This piece closes the back of a mower's chassis and carries its electric box. Datum: the top rear corner of the side walls, on the machine's middle plane.

- The walls are 602 mm apart inside; their rear edges run 237 mm down.
- The box, 600 wide and 275 long, sits level with the walls' top, its back flush with their rear edges. It takes four M8 bolts, 37 and 237 mm ahead and 278 mm to each side. The nuts can't be reached later.
- Nuts and two bundles of leads hang from the box's floor, 38 to 243 mm ahead and up to 234 mm to each side.
- Two drive motors lie below, 195 to 295 mm from the middle. Their tops are 40 mm down where the box ends.

The loaded box weighs about 12 kg; allow 3 g, or 350 N. Mud is thrown at the back. 200 a year.

One folded sheet can be both shelf and back wall, and its bends give the stiffness that 350 N asks, so 2 mm S235 will do. It is laser-cut, folded twice and welded between the walls at the full 602 mm.

The shelf is 275 mm long, as the box is. The back drops 232 mm and stops 5 mm above the end of the walls' edges. At the front a 25 mm lip stiffens the shelf's free edge; a deeper one would close on the motors, which now pass 15 mm below it.

A window of 220 × 510 mm with 15 mm corners lets the nuts and leads hang through. It leaves rims of 27.5 mm front and back and 46 mm at the sides, where the four 9 mm bolt holes lie. M8 weld nuts go under them, as nobody can hold a spanner there.

CAD program (build123d, mm):

```python
"""Rear plate. x is forward, y to the left, z up; the walls' top rear corner, on the middle plane, is at (-432, 0, 432)."""

from math import atan2, cos, degrees, dist, hypot, radians, sin, tan
from build123d import *

CLEAR = {3: 3.4, 4: 4.5, 5: 5.5, 6: 6.6, 8: 9, 10: 11, 12: 13.5, 14: 16, 16: 17.5, 20: 20.5}
WALL_Y = 305
WALL_T = 4
WALL_REAR = -432
INSIDE_Y = WALL_Y - WALL_T
DECK_Z = 440
WALL_TOP = DECK_Z - 2 * WALL_T
REAR_T, REAR_BOTTOM = 2, 200
BOX_X = (WALL_REAR, -157)
BOX_BOLTS = [(x, y) for x in (-395, -195) for y in (-278, 278)]


def polar(r, angle, centre=(0, 0)):
    return centre[0] + r * cos(radians(angle)), centre[1] + r * sin(radians(angle))


def heading(a, b):
    return degrees(atan2(b[1] - a[1], b[0] - a[0]))


def turn_at(a, b, c):
    """How far the way a, b, c turns left at b."""
    return (heading(b, c) - heading(a, b) + 180) % 360 - 180


def rounded(corners):
    """A face through corners (x, y) or (x, y, radius)."""
    runs = []
    for a, b, c in zip(corners[-1:] + corners[:-1], corners, corners[1:] + corners[:1]):
        r, turn = (b[2] if len(b) > 2 else 0), turn_at(a, b, c)
        back = r * tan(radians(abs(turn) / 2))
        middle = polar(hypot(back, r) - r, heading(a, b) + turn / 2 + (90 if turn > 0 else -90), b)
        runs.append((polar(-back, heading(a, b), b), middle, polar(back, heading(b, c), b)))
    edges = [Edge.make_three_point_arc(*run) for run in runs if dist(run[0], run[2]) > 1e-6]
    edges += [Edge.make_line(p[2], q[0]) for p, q in zip(runs, runs[1:] + runs[:1]) if dist(p[2], q[0]) > 1e-6]
    return Face(Wire(edges))


class Folded(BaseSketchObject):
    """The section of a folded sheet, which lies to the left of the way through the points; r is the inside radius."""

    def __init__(self, t, r, *points):
        near, far = [points[0]], [polar(t, heading(*points[:2]) + 90, points[0])]
        for a, b, c in zip(points, points[1:], points[2:]):
            turn = turn_at(a, b, c)
            near.append((*b, r + t * (turn > 0)))
            far.append((*polar(t / cos(radians(turn / 2)), heading(a, b) + turn / 2 + 90, b), r + t * (turn < 0)))
        super().__init__(rounded([*near, points[-1], polar(t, heading(*points[-2:]) + 90, points[-1]), *far[::-1]]))


def bore(plane, d, depth, *centres):
    """Holes from the plane, against its normal."""
    for centre in centres:
        add(Solid.make_cylinder(d / 2, depth, Plane(plane.from_local_coords((*centre, 0)), z_dir=-plane.z_dir)), mode=Mode.SUBTRACT)


def across(y):
    """The upright plane at y, seen from the right: its sketches have x forward and y up, and extrude to the right."""
    return Plane.XZ.offset(-y)


with BuildPart() as p:
    with BuildSketch(across(0)):
        Folded(REAR_T, REAR_T, (BOX_X[1], WALL_TOP - 25), (BOX_X[1], WALL_TOP), (WALL_REAR, WALL_TOP), (WALL_REAR, REAR_BOTTOM))
    extrude(amount=INSIDE_Y, both=True)
    with BuildSketch(Plane.XY.offset(WALL_TOP)):
        with Locations((sum(BOX_X) / 2, 0)):
            RectangleRounded(220, 510, 15)
    extrude(amount=-REAR_T, mode=Mode.SUBTRACT)
    bore(Plane.XY.offset(WALL_TOP), CLEAR[8], REAR_T, *BOX_BOLTS)

result = p.part
```
